In a robot finger's middle joint, a segment rocks through 90° in a fork whose cheeks are 11 mm apart. This part is its bearing. A hardened pin, 2.96 mm, is fixed across the fork. It is pressed into the cheek away from the magnet, and widens to 3.02 mm over the last 0.3 mm before that cheek. The segment's core is 8 mm wide, centred, with a 4 mm bore. In a slot in the core's middle sits a 4 mm wide worm wheel, also bored 4 mm, which has to stay in line with the core; a separate pin carries the torque. A ring magnet, 4.5 mm bore and 1.2 mm thick, must sit concentric against one face of the core.

At its peak the worm loads the wheel with 202 N across the pin (190 N round the wheel and 70 N away from the worm) and 61 N along it, towards either cheek. It works greased, indoors. We need 400 a year.

One bush through everything keeps core, wheel and magnet on the same axis, so I make it span the whole fork. At 10.9 mm it leaves 0.05 mm at each cheek, and its ends take the thrust directly.

It is turned from phosphor bronze, which keeps the end faces square to the bore. The middle is 4.02 mm, a press fit in core and wheel. The bore is 3.02 mm, reamed again after pressing. That leaves a 0.5 mm wall, which the core supports.

One end has a 4.46 mm collar, 1.45 mm long. It stops against the core and centres the magnet. The other end is thinned to 3.9 mm, so it enters the 4 mm bore freely before the press fit begins. That thin end is also the smaller thrust face.

Beside the cheek at the thin end the pin is 3.02 mm, as wide as the bore. A plain bore would have no play there, and the bush would ride on its edge. So I open the bore at that end to 3.2 mm, 0.4 mm deep, which clears the pin's widening by 0.1 mm even when the bush touches that cheek. That leaves a rim 0.35 mm wide for the thrust: 61 N on 3.9 mm² is 16 MPa. It also leaves 10.5 mm on the pin: 202 N / (2.96 × 10.5) is 6.5 MPa. Greased bronze bears both at this speed.

The part in FreeCAD (millimetres):

```python
"""Wheel bush. It spans its joint's fork, and takes the wheel's thrust to either cheek. The magnet sits on its collar, which begins at z = 0."""

import FreeCAD as App
import Part
from FreeCAD import Vector

PRESS = 0.02  # on a shaft that is pressed in
BUSH_PLAY = 0.02
HUB_FLOAT = 0.05
RUN = 0.04  # off a shaft that runs
LEAD = 0.3  # lead-in chamfers
MAGNET = (4.5, 7.5, 1.2)
FLANGED = dict(d=3, outside=4, length=4, flange=5.6, thick=0.75)
BUSH_END, BUSH_NOSE = 1.45, 3.9  # a wheel's bush stands so far out of its hub on each side, and bears on the cheeks; its thin end
BUSH_RELIEF = (3.2, 0.4)  # of the bore at the thin end, where the pin widens to its press fit: diameter, depth
CHEEK = (5.5, 7.7)


def turned_part(profile):
    """Revolves corners (along the axis, radius) about Z."""
    points = [Vector(r, 0, z) for z, r in profile]
    face = Part.Face(Part.makePolygon(points + points[:1]))
    return face.revolve(Vector(0, 0, 0), Vector(0, 0, 1), 360)


inside = (FLANGED["d"] + BUSH_PLAY) / 2
outside = (FLANGED["outside"] + PRESS) / 2
collar = (MAGNET[0] - RUN) / 2
length = 2 * CHEEK[0] - 2 * HUB_FLOAT
relief, deep = BUSH_RELIEF

result = turned_part([
    (0, inside),
    (0, collar),
    (BUSH_END, collar),
    (BUSH_END, outside),
    (length - BUSH_END - LEAD, outside),
    (length - BUSH_END, BUSH_NOSE / 2),
    (length, BUSH_NOSE / 2),
    (length, relief / 2),
    (length - deep, relief / 2),
    (length - deep, inside),
])
Part.show(result)
```
